People must not reach the lift drive of a driverless forklift while its carriage moves, so a guard is wanted, 200 a year, for dry halls. The drive stands on the rear face of an upright steel wall: measured from that face, the centreline and the floor, it reaches 105 mm back, 90 mm to each side, and from 464 to 883 mm up, and its cables rise to a 52 mm hole in the wall at 935 mm. The carriage's back plate passes 112 mm behind the wall, with its top at 460 mm when lowered; an energy chain runs from 99.5 mm outward on one side, 3.5 mm clear of the wall up to about 540 mm, and further off above. A hand may push with 200 N, and the guard must not touch the drive then.

The space is narrow: 105 mm of drive, and a moving plate at 112. A folded sheet fits where a moulded cover, with its thicker wall and draft, would not. DC01, 2 mm thick, forms a channel 192 mm wide whose back lies 109 mm from the wall, 3 mm short of the carriage.

Pushed with 200 N in the middle, a long panel of 1.5 mm sheet, held only at its edges, would give 0.017 x 200 x 192² / 64,900 = 1.9 mm, and 2.5 mm would be free between its inner face and the drive. But the lower edge is free: just above the lowered carriage, 20 mm from that edge, the factor is 0.039, and the same sum gives 4.4 mm, which is 1.9 mm too much. So the sheet is 2 mm thick, with its back 109 mm from the wall: 0.039 x 200 x 192² / 153,800 = 1.9 mm, with 2.0 mm free, and the folded sides, which this sum leaves out, stiffen it further. The flange under the energy chain leaves it 1.5 mm.

It starts at 440 mm, 20 mm below the top of the lowered carriage, so no gap ever opens. The top is closed at 972 mm by a tab folded from the back, above the cable hole. Two flanges, 28 mm wide, lie flat on the wall with two screws each. The outer edges are chamfered before powder coating, since hands meet them.

The part in OpenSCAD (millimetres):

```openscad
/* Mast guard. x runs from the centreline and z from the floor; the wall's rear face lies at y = 275, and the guard stands on its +y side. */

$fn = 96;
eps = 0.1;

BULK_Y = 263;
BULK_T = 12;
BULK_BACK = BULK_Y + BULK_T;
BACK_TOP = 460;
MAST_HALF = 96;
MAST_END = 384;
MAST_Z0 = BACK_TOP - 20;  // the back plate always overlaps it
MAST_Z1 = 972;
MAST_T = 2;
MAST_FLANGE = 28;
MAST_HOLES = [for (s = [-1, 1], z = [580, 900]) [s * 113, z]];
CLEAR_5 = 5.5;

t = MAST_T;
low = MAST_Z1 - 2 * MAST_T;
foot = MAST_HALF + MAST_FLANGE;

function way(a, b) = (b - a) / norm(b - a);
function left_of(a) = [-a.y, a.x];
function reversed(list) = [for (i = [len(list) - 1 : -1 : 0]) list[i]];

// The arcs at the right-angled bends, along the right face (side = 0) or the left face (side = 1) of the sheet.
function bends(t, radius, points, side) = [
    for (i = [1 : len(points) - 2])
        let (
            a = way(points[i - 1], points[i]),
            b = way(points[i], points[i + 1]),
            turns_left = cross(a, b) > 0,
            centre = points[i] + (b - a) * (turns_left ? radius + t : radius),
            r = radius + t * (turns_left ? 1 - side : side)
        )
        for (k = [0 : $fn / 4])
            let (u = 360 * k / $fn)
            centre + r * (a * sin(u) - b * cos(u))
];

// The section of a sheet t thick that lies to the left of the line through points, with that inner radius at each bend.
module folded(t, radius, points) {
    n = len(points) - 1;
    first = points[0];
    last = points[n];
    polygon(concat(
        [first],
        bends(t, radius, points, 0),
        [last, last + t * left_of(way(points[n - 1], last))],
        reversed(bends(t, radius, points, 1)),
        [first + t * left_of(way(first, points[1]))]
    ));
}

difference() {
    union() {
        translate([0, 0, MAST_Z0])
            linear_extrude(low - MAST_Z0)
                folded(t, t, [
                    [foot, BULK_BACK + t],
                    [MAST_HALF, BULK_BACK + t],
                    [MAST_HALF, MAST_END],
                    [-MAST_HALF, MAST_END],
                    [-MAST_HALF, BULK_BACK + t],
                    [-foot, BULK_BACK + t]
                ]);

        rotate([90, 0, 90])
            linear_extrude(2 * (MAST_HALF - 2 * t), center = true)
                folded(t, t, [
                    [MAST_END, low - 30],
                    [MAST_END, MAST_Z1],
                    [BULK_BACK + 2, MAST_Z1]
                ]);
    }

    for (p = MAST_HOLES)
        translate([p[0], BULK_BACK - eps, p[1]])
            rotate([-90, 0, 0])
                cylinder(d = CLEAR_5, h = t + 2 * eps);
}
```
